A small gearmotor lies in a vee and has to be held down from above. This part does that, through a foam pad.

- Datum: the motor's axis.
- The can's upper flat lies 6 mm above the axis and is 9.8 mm wide.
- Next to the can, the round gearbox rises 7.75 mm above the axis. It begins 6.5 mm from the posts' centre line, measured along the axis.
- Two plastic posts, about 6 mm across, stand 11.6 mm to each side. Their tops are 7.3 mm above the axis, and they take 2.9 mm screws.
- The pad is 12 × 12 mm and 2 mm thick when free; it sticks to this part.
- The pad must press with 35 N. If someone leans on the robot, up to 80 N pushes back.
- The posts must not be bent or overloaded by tightening.
- Used indoors, in view through a clear deck.
- 1,200 a year, at low cost.

Since the post tops already set the height, a flat strip is enough. It lands hard on both posts, the screws can't over-tighten the clamp, and the 1.3 mm left above the can squeezes the 2 mm foam by 0.7 mm. A bent strap would need a second operation and would add its own error to that gap.

I laser it from 1.5 mm aluminium 5052-H32, tumble the edges and powder-coat it black. It is 12 mm wide to match the pad, which keeps it 0.5 mm off the gearbox, and 31.2 mm long, which leaves 4 mm beyond each hole's centre. The holes are 3.4 mm and the corners R3.

At 80 N in the middle of the 23.2 mm span, the moment is 80 × 23.2/4 = 464 N mm. The section modulus is 12 × 1.5²/6 = 4.5 mm³, so the stress is 103 MPa, against a yield point of about 190 MPa.

The model, in FreeCAD:

```python
"""Motor saddle.

The origin lies midway between the holes on the underside, which rests on the posts 7.3 mm above the motor's axis; x runs along that axis, z points up.
"""

import FreeCAD as App
import Part
from FreeCAD import Vector

M3_CLEAR = 3.4
SADDLE_SCREW, SADDLE_L, SADDLE_EAR, SADDLE_T, SADDLE_R = (40, 11.6), 12, 4, 1.5, 3
SIDES = (1, -1)  # left, right

width = 2 * (SADDLE_SCREW[1] + SADDLE_EAR)
saddle = Part.makeBox(SADDLE_L, width, SADDLE_T, Vector(-SADDLE_L / 2, -width / 2, 0))
corners = [e for e in saddle.Edges if e.BoundBox.ZLength > SADDLE_T / 2]
saddle = saddle.makeFillet(SADDLE_R, corners)

holes = [
    Part.makeCylinder(M3_CLEAR / 2, SADDLE_T + 2, Vector(0, side * SADDLE_SCREW[1], -1))
    for side in SIDES
]
result = saddle.cut(holes)
Part.show(result)
```
